A toy robot shows its state with a lamp behind a dark polycarbonate nose panel that blocks visible light. This piece brings the light out as a soft, even oval.

Datum: the panel's flat inner seat is x = 0, with x pointing outward.
- The oval hole is 13.9 × 9.9 mm at the seat and 13.8 × 9.8 mm at the outside.
- The panel's outer face is 3.6 mm from the seat at the hole's centre. It is convex, with a radius of 99 mm in plan and 352 mm in side view, and leans back by 7.6° there; the lens should follow it without a step.
- The seat is a ring round the hole, 16.1 × 12.1 mm outside.
- The lamp's board lies at x = −5.5.
- A child's finger may push inward with 50 N, and the lens must not come loose as a small part.
- It goes in from behind.
- Needed: 30,000 a year.

The lens goes in from behind, so a finger's push tries to tear it off its seat. That decides the joint. Polycarbonate welds to the polycarbonate panel ultrasonically, which leaves no clip to break and no glue to smear on a visible face.

A flange of 16 × 12 mm, 1.03 mm thick, is welded to the seat. The weld land is about 1 mm wide and 41 mm round, so 50 N pulls on it with 50 / 41 = 1.2 MPa. The full weld still has to be proved by a pull test.

Two flat faces do not weld reliably, so the flange's front carries an energy director: a 90° ridge 0.4 mm high, its tip blunted to 0.08 mm, along an oval of 14.9 × 10.9 mm. It melts into a film about 0.17 mm thick, so the flange's front is moulded that much behind the seat. The lens sinks 0.4 − 0.17 = 0.23 mm as it is welded, and the model shows it as moulded, in the place where it ends.

The lens is injection moulded in light blue, as a diffuser. Its oval body fills the hole with 0.1 mm of room all round, and its front takes the panel's own curve, so it ends flush.

It is hollow from behind. That leaves a front about 1.5 mm thick and sides of about 1.25 mm, so the light passes an even thickness and the moulding does not sink in the middle.

The model, in FreeCAD:

```python
"""Eye lens as moulded, in the place it takes once welded. The panel's seat, x = 0 in the brief, lies at x = 45 here."""

import math
import FreeCAD as App
import Part
from FreeCAD import Vector

DRAFT = 0.7
NOSE_PROFILE = [(49.3, 0), (47.7, 14), (44.8, 32)]  # x, height
NOSE_X = 48
NOSE_SWEEP = 100
WINDOW_PROUD = 0.8
EYE_W, EYE_H, EYE_Z, EYE_SEAT = 13.6, 9.6, 13.6, 45  # the status lamp's lens in the infrared-only window
EYE_FLANGE, DIRECTOR_H, WELD_FILM = 1.2, 0.4, 0.17  # the director's melt spreads into a film on the flange


def tan(degrees):
    return math.tan(math.radians(degrees))


def oval(x, grow):
    """The outline of the eye at this x, larger by grow all round."""
    ellipse = Part.Ellipse(Vector(x, EYE_W / 2 + grow, 0), Vector(x, 0, EYE_H / 2 + grow), Vector(x, 0, 0))
    return Part.Wire([ellipse.toShape()])


def eye(grow, root, tip):
    """The oval of the eye, of this size at its tip and drafted toward its root; its axis is x."""
    return drafted(oval(root, grow + abs(tip - root) * tan(DRAFT)), oval(tip, grow))


def drafted(near, far):
    """The solid between two outlines."""
    return Part.makeLoft([near, far], True, True)


def nose_drum(inset):
    """All that lies behind the nose's face, which is convex both ways and leans back."""
    axis_x = NOSE_PROFILE[0][0] - NOSE_SWEEP
    circle = Part.Circle(*[Vector(x - inset - axis_x, 0, z) for x, z in NOSE_PROFILE])
    marks = [Vector(circle.Center.x + math.sqrt(circle.Radius**2 - (z - circle.Center.z) ** 2), 0, z) for z in (-8, 14, 42)]
    back = Part.makePolygon([marks[2], Vector(NOSE_SWEEP / 2, 0, 42), Vector(NOSE_SWEEP / 2, 0, -8), marks[0]])
    profile = Part.Face(Part.Wire([Part.Arc(*marks).toShape()] + back.Edges))
    drum = profile.revolve(Vector(0, 0, 0), Vector(0, 0, 1), 50)
    placement = App.Placement(Vector(axis_x, 0, 0), App.Rotation(Vector(0, 0, 1), -25))
    return drum.transformed(placement.toMatrix())


def eye_lens_body(land):
    """The status lamp's oval diffuser, flush with the window; its axis is y = z = 0, and its flange's face lies at x = land."""
    far, face = NOSE_X + 6, Vector(0, 0, -EYE_Z)
    lens = eye(-0.05, land, far).common(nose_drum(-WINDOW_PROUD).translated(face))
    # welding flange
    flange = Part.Face(oval(EYE_SEAT - EYE_FLANGE, 1.2)).extrude(Vector(land - EYE_SEAT + EYE_FLANGE, 0, 0))
    lens = lens.fuse(flange).removeSplitter()
    hollow = eye(-1.3, EYE_SEAT - EYE_FLANGE, far).common(nose_drum(1.5 - WINDOW_PROUD).translated(face))
    return lens.cut(hollow)


def eye_lens_blank():
    """The lens as moulded: a 90 degree energy director runs round its flange and melts into the weld."""
    land = EYE_SEAT - WELD_FILM
    outer = drafted(oval(land, 0.65 + DIRECTOR_H + 0.04), oval(land + DIRECTOR_H, 0.65 + 0.04))
    inner = drafted(oval(land, 0.65 - DIRECTOR_H - 0.04), oval(land + DIRECTOR_H, 0.65 - 0.04))
    director = outer.cut(inner)
    return eye_lens_body(land).fuse(director).removeSplitter()


result = eye_lens_blank()
Part.show(result)
```
